This part closes the top of a drone's 6.6 kg lithium battery, and the battery is lifted by it. Take the middle of the cell case as origin, y towards the rear, heights from the case's flange. The flange is 282 mm wide and runs from y = -63 to 92 with 14 mm corners. Eight 2.9 mm thread-forming screws come up through it at (±132.5, -46), (±132.5, 36), (±132.5, 76) and (±58, 82). A 3 mm foam seal on the flange should be squeezed to 2 mm. Inside, a loose power plug, 72 × 17 mm at y = 79, stands 21 mm high and must be kept from rising. Outside go a handle on two M4 screws at (±65, 0), with a bonded seal under each head, and a sealed M12 push button at (0, -40). Two catches, 16 mm wide, hold the battery down by the ends of the top. Rain and spray fall on it.

A lid over lithium cells should not feed a fire, so I mould it in flame-retardant PC-ABS. It is a 3 mm shell, 24 mm high. That puts its ceiling at 21 mm, right on the power plug, which can still float sideways but not rise.

Eight bosses reach down to the flange while the rim stops 2 mm above it. The bosses therefore set the foam's squeeze, however hard the screws are driven. The screws enter from below, so none of these eight holes opens to the rain.

The handle lifts 6.6 × 9.81 = 65 N through two small feet. Two ribs, 2 mm thick and 9 mm deep, run the width of the lid 12 mm either side of them and take the pull out to the ends. A third, deeper rib stiffens the front rim, where there is no screw between the corners. The outside drafts 1.5 degrees, and its top edge is rounded to 3 mm.

The case has no vent, so the lid carries one. A failing cell gives off litres of hot gas, and each 0.1 bar inside pushes the lid up with 276 × 149 × 0.01 = 411 N, six times the handle's load. A 20 mm hole at (100, 45), clear of ribs, bosses and catches, therefore takes a waterproof vent that bursts open at 0.1 bar or less. At that pressure each of the eight screws holds 411 / 8 = 51 N.

The model, in CadQuery:

```python
"""Battery lid. Its bosses stand on the case, z = 0, and set the squeeze of the gasket under its rim."""

import cadquery as cq

WALL = 3
DRAFT = 1.5
PIN_DRAFT = 1
M4_CLEAR = 4.5
PILOT, PILOT_BOSS = 2.3, 6.6  # for 2.9 mm thread-forming screws
FOAM_GAP = 2
LID_W = 282
LID_Y = (-63, 92)
LID_H = 24
LID_SCREWS = [(side * x, y) for side in (1, -1) for x, y in ((132.5, -46), (132.5, 36), (132.5, 76), (58, 82))]
HANDLE_SPAN = 130

SIDES = (1, -1)


def oblong(w, h, r):
    return cq.Sketch().rect(w, h).vertices().fillet(r)


LID_SIZE, LID_AT = (LID_W, LID_Y[1] - LID_Y[0]), (0, sum(LID_Y) / 2)
HANDLE_FEET = [(side * HANDLE_SPAN / 2, 0) for side in SIDES]
BUTTON_AT = (0, -40)
VENT_AT, VENT_HOLE = (100, 45), 20  # for a waterproof vent that bursts open at 0.1 bar or less

rim = cq.Workplane("XY", origin=(*LID_AT, FOAM_GAP))
ceiling = cq.Workplane("XY", origin=(0, 0, LID_H - WALL))

lid = (
    rim.placeSketch(oblong(*LID_SIZE, 14))
    .extrude(LID_H - FOAM_GAP, taper=DRAFT)
    .faces(">Z")
    .edges()
    .fillet(3)
)
cavity = rim.placeSketch(oblong(LID_SIZE[0] - 2 * WALL, LID_SIZE[1] - 2 * WALL, 11)).extrude(
    LID_H - WALL - FOAM_GAP, combine=False, taper=DRAFT
)
lid = lid.cut(cavity)

# ribs under the handle
for y in (-12, 12):
    lid = lid.union(ceiling.center(0, y).rect(LID_W - 4, 2).extrude(12 - (LID_H - WALL), taper=0.6))
# stiffens the front rim
lid = lid.union(ceiling.center(0, -54).rect(LID_W - 9, 2).extrude(3 - (LID_H - WALL), taper=0.6))

# Bosses for thread-forming screws
screws = cq.Workplane("XY").pushPoints(LID_SCREWS)
lid = lid.union(screws.circle(PILOT_BOSS / 2).extrude(LID_H - 1, taper=-PIN_DRAFT))
lid = lid.cut(screws.circle((PILOT + 0.1) / 2).extrude(LID_H - WALL, taper=0.5))

lid = (
    lid.faces(">Z")
    .workplane(origin=(0, 0, LID_H))
    .pushPoints(HANDLE_FEET)
    .hole(M4_CLEAR, WALL)
    .pushPoints([BUTTON_AT])
    .hole(12, WALL)
    .pushPoints([VENT_AT])
    .hole(VENT_HOLE, WALL)  # lets out a failing cell's gas
)

result = lid
```
